Design the shaft of a 750 W motor, for 4.7 N m peak and 3500 rpm. z = 0 is the mounting face, positive toward the driven end.

- Driven end: 19 h6 to z = 35, key 6 x 6 x 25, M6 thread in the end. A pushed-on hub must stop before the seal.
- Lip seal for a 20 mm shaft, z = -2.5 to 2.5.
- Front bearing: bore 20, z = -20.3 to -6.3, slipped on from the driven end.
- Rotor core and discs: bore 24, z = -67.5 to -23.5, pressed on from the rear.
- Rear bearing: bore 15, z = -84 to -73, fixed both ways with a 1 mm circlip behind.
- Encoder hub: bore 8, from z = -86.4 rearward, 4.8 deep, held by an M3 set screw.

Load: 350 N radial at z = 20, and 70 N inward. Make 20,000 a year.

The diameters step down both ways from the middle, so every piece slides on from its own end. I turn it from C45 and grind the bearing seats, the seal's track and the driven end between centres. The M6 hole's countersink takes one centre, and a 60° centre hole in the rear end, 1.6 mm with a 3.35 mm mouth, takes the other: a plain end would give the second centre no hold. Bending is 350 × 33.3 = 11.7 N m at the front bearing, only 15 MPa, so the fits set the sizes.

A 26 mm collar, 3.2 mm long, stops the front bearing on one face and the core on the other. The core's seat is knurled, at 24.06 mm, for its press fit; the bearing seats are 20.01 and 15.01 mm.

The seal's track is 19.9 mm, so the 20 mm bearing passes without scratching it, and it needs hardening against the lip. It ends in a square step at z = 4, which stops the customer's hub clear of the seal. Step and keyway would cut the lip, so the seal goes on over a thin sleeve.

The keyway is 3.5 mm deep and 5.97 mm wide, for a tight key. At the rear, a 7.98 mm stub has a 0.5 mm flat for the set screw.

CAD program (CadQuery, mm):

```python
"""Shaft. z = 0 in the plane of the flange face; the keyway looks along x. The core's seat is knurled."""

import math
import cadquery as cq

LEAD_IN = 0.5
FRONT_BEARING, FRONT_BEARING_Z = (20, 47, 14, 28.6), -20.3
REAR_BEARING, REAR_BEARING_Z = (15, 35, 11, 21.4), -84
SHAFT_CLIP, SHAFT_CLIP_GROOVE = (14.3, 18.6, 1), 1.1
SHAFT_D, SHAFT_END_Z, SHAFT_STEP_Z = 19, 35, 4  # on the square step, a hub with a 1 mm chamfer stays 0.9 off the seal
KEY, KEY_LENGTH, KEYWAY_DEPTH, KEY_Z = 6, 25, 3.5, 21.5
END_THREAD, END_THREAD_DEPTH, END_HOLE, END_HOLE_DEPTH = 6, 10, 5, 15
KEYWAY = KEY - 0.03
JOURNAL_FIT = 0.01  # k6
SEAL_TRACK_D, SEAL_TRACK_Z = 19.9, -4.5  # within the seal's 20 h11; the front bearing slips over it
COLLAR_D, CORE_SEAT_D, REAR_SHOULDER_D = 26, 24.06, 19.5
STUB_D, STUB_Z, STUB_END_Z, STUB_FLAT, STUB_FLAT_FROM = 7.98, -86.4, -91, 0.5, 0.6
CENTRE_HOLE, CENTRE_MOUTH, CENTRE_DEPTH = 1.6, 3.35, 3  # in the rear end, for grinding; the M6 hole's countersink takes the other centre
SHEET = 0.5
SHEETS = 80
STACK = SHEET * SHEETS
STACK_FRONT_Z = -25.5
STACK_REAR_Z = STACK_FRONT_Z - STACK
DISC = 2
CORE_SEAT_Z = (STACK_REAR_Z - DISC - 1, STACK_FRONT_Z + DISC)


def tan(degrees):
    return math.tan(math.radians(degrees))


def turned(*points):
    """A half section through (radius, z) points, revolved about z."""
    return cq.Workplane("XZ").polyline(points).close().revolve(360, (0, 0, 0), (0, 1, 0))


def shaft_profile(stock=0):
    """(radius, z) from the shaft end to the encoder's end; stock is left on the seats and the track that are ground."""
    end, front, back = SHAFT_D / 2 + stock, (FRONT_BEARING[0] + JOURNAL_FIT) / 2 + stock, (REAR_BEARING[0] + JOURNAL_FIT) / 2 + stock
    track, core, stub, c = SEAL_TRACK_D / 2 + stock, CORE_SEAT_D / 2, STUB_D / 2, LEAD_IN
    shoulder, groove = REAR_BEARING_Z + REAR_BEARING[2], REAR_BEARING_Z - SHAFT_CLIP_GROOVE
    return [(end - c - stock, SHAFT_END_Z), (end, SHAFT_END_Z - c - stock), (end, SHAFT_STEP_Z + stock), (track, SHAFT_STEP_Z + stock),
            (track, SEAL_TRACK_Z), (front, SEAL_TRACK_Z - 2 * c), (front, FRONT_BEARING_Z),
            (COLLAR_D / 2, FRONT_BEARING_Z), (COLLAR_D / 2, CORE_SEAT_Z[1]), (core, CORE_SEAT_Z[1]),
            (core, CORE_SEAT_Z[0] + c), (core - c, CORE_SEAT_Z[0]), (REAR_SHOULDER_D / 2, CORE_SEAT_Z[0]), (REAR_SHOULDER_D / 2, shoulder),
            (back, shoulder), (back, REAR_BEARING_Z), (SHAFT_CLIP[0] / 2, REAR_BEARING_Z), (SHAFT_CLIP[0] / 2, groove), (back, groove),
            (back, STUB_Z + 0.3 + stock), (back - 0.3 - stock, STUB_Z), (stub, STUB_Z), (stub, STUB_END_Z + c), (stub - c, STUB_END_Z)]


shaft = turned((0, SHAFT_END_Z), *shaft_profile(), (0, STUB_END_Z))

thread, hole = SHAFT_END_Z - END_THREAD_DEPTH, SHAFT_END_Z - END_HOLE_DEPTH
end_hole = turned((0, SHAFT_END_Z), (END_THREAD / 2 + LEAD_IN, SHAFT_END_Z), (END_THREAD / 2, SHAFT_END_Z - LEAD_IN / tan(30)),
                  (END_THREAD / 2, thread), (END_HOLE / 2, thread), (END_HOLE / 2, hole), (0, hole - END_HOLE / 2 / tan(70)))

keyway = (
    cq.Workplane("YZ", origin=(SHAFT_D / 2 - KEYWAY_DEPTH, 0, KEY_Z))
    .slot2D(KEY_LENGTH, KEYWAY, 90)
    .extrude(KEY)
)

# Centre hole in the rear end, with a 60 degree mouth
r, mouth = CENTRE_HOLE / 2, CENTRE_MOUTH / 2
centre_hole = turned((0, STUB_END_Z), (mouth, STUB_END_Z), (r, STUB_END_Z + (mouth - r) / tan(30)), (r, STUB_END_Z + CENTRE_DEPTH),
                     (0, STUB_END_Z + CENTRE_DEPTH + r / tan(60)))

# Flat for the magnet hub's set screw
flat = (
    cq.Workplane("XY", origin=(STUB_D / 2 - STUB_FLAT, 0, STUB_END_Z - STUB_FLAT_FROM))
    .box(2, STUB_D, STUB_Z - STUB_END_Z, centered=(False, True, False))
)

result = shaft.cut(end_hole).cut(keyway).cut(centre_hole).cut(flat)
```
